Rinse water and plating chemicals must not enter a robot's elbow between a fixed collar and the seal ring screwed on top of it. The collar's top face is flat, 53 mm inside and 100 outside; the ring above is 58 mm inside and 101 outside, and it should end up 0.5 mm above the collar. Four M4 screws pass through both on a radius of 42 mm, at 35° and 105° to each side of the arm's line. The joint stands still and sees no pressure beyond a slight purge from inside, and 120 are used a year.

This is a static face seal against chemicals, so I choose fluororubber sheet, 0.5 mm thick, which fills the gap as it is. A 0.6 mm sheet, squeezed to that gap, would give up 17 % of its thickness, which four M4 screws cannot manage. Solid rubber keeps its volume, and friction stops so wide and thin a band from spreading: that squeeze would take over 100 MPa, while four screws at 2.5 kN each, on 3700 mm² of rubber, give 2.7 MPa.

On the thicker sheet the ring would therefore end up nearly 0.1 mm too high, and it would hardly press midway between the two screws at 105°, which stand 110 mm apart round their circle. So the 0.5 mm sheet is fitted with a thin film of fluorosilicone sealant on both faces, which closes the joint without any squeeze. The ring is screwed down while the film is wet, and the film must cure before the robot meets any liquid.

The outside is 100 mm, flush with the collar, so no ledge holds water. The bore is 72 mm. That leaves a band 14 mm wide, with 3.9 mm of rubber inside each screw hole and 5.9 mm outside it. The holes are 4.2 mm, close round the screws.

An O-ring would need a groove in one of the rings and a path inside the screws. The flat sheet needs neither. It is laser-cut, with the toxic fumes drawn off, since a cutting die would hardly pay for itself at 120 a year.

The part in build123d (millimetres):

```python
"""Collar gasket."""

import math
from collections import namedtuple
from build123d import *

def both(*points):
    """Each point with its mirror image in y."""
    return [(x, side * y, *rest) for x, y, *rest in points for side in ((1, -1) if y else (1,))]


def polar(radius, *angles, centre=(0, 0)):
    return [(centre[0] + radius * math.cos(math.radians(a)), centre[1] + radius * math.sin(math.radians(a))) for a in angles]


GASKET_T = 0.5  # fills the gap unsqueezed; fitted with fluorosilicone sealant on both faces
Link = namedtuple("Link", "z height root_r tip_r boss_r room belt_way well room_end cover_screws cover_corner idler idler_room recess bridge tie")
Bridge = namedtuple("Bridge", "inner outer half end thickness")  # radii about the next joint, half width, and where it ends along the link
UPPER = Link(12, 35.5, 74, 50, 50, (55, 28), 50, 29.5, 120, ((-68, 0), *both((0, 68), (62.5, 60), (120, 46))), 4, (85, 30), 18.5, (45, 115, 13),
             Bridge(46, 54.5, 42.5, 135, 6), (72, 0))  # belt 535 long
COLLAR_GASKET_BORE = 72
COLLAR_SCREWS = polar(42, 35, 105, -105, -35)
Z = Vector(0, 0, 1)
BELOW = (Align.CENTER, Align.CENTER, Align.MAX)


def on_top(points, z=0):
    return [Pos(x, y, z) for x, y in points]


def disc(diameter, centre=(0, 0), bore=0):
    with BuildSketch() as plan, Locations(centre):
        Circle(diameter / 2)
        if bore:
            Circle(bore / 2, mode=Mode.SUBTRACT)
    return plan.sketch


def boss(sketch, z0, z1, mode=Mode.ADD):
    extrude(Pos(0, 0, z0) * sketch, amount=z1 - z0, dir=Z, mode=mode)


def pocket(sketch, z0, z1):
    boss(sketch, z0, z1, Mode.SUBTRACT)


def holes(places, diameter, depth, lead_in=0):
    with Locations(*places):
        Cylinder(diameter / 2, depth, align=BELOW, mode=Mode.SUBTRACT)
        if lead_in:
            Cone(diameter / 2, diameter / 2 + lead_in, lead_in, align=BELOW, mode=Mode.SUBTRACT)


plan = disc(2 * UPPER.boss_r)
room = disc(COLLAR_GASKET_BORE)
screws = [(COLLAR_SCREWS, 4)]
thickness = GASKET_T

with BuildPart() as sheet:
    boss(plan, 0, thickness)
    pocket(room, 0, thickness)
    for points, size in screws:
        holes(on_top(points, thickness), size + 0.2, thickness)

result = sheet.part
```
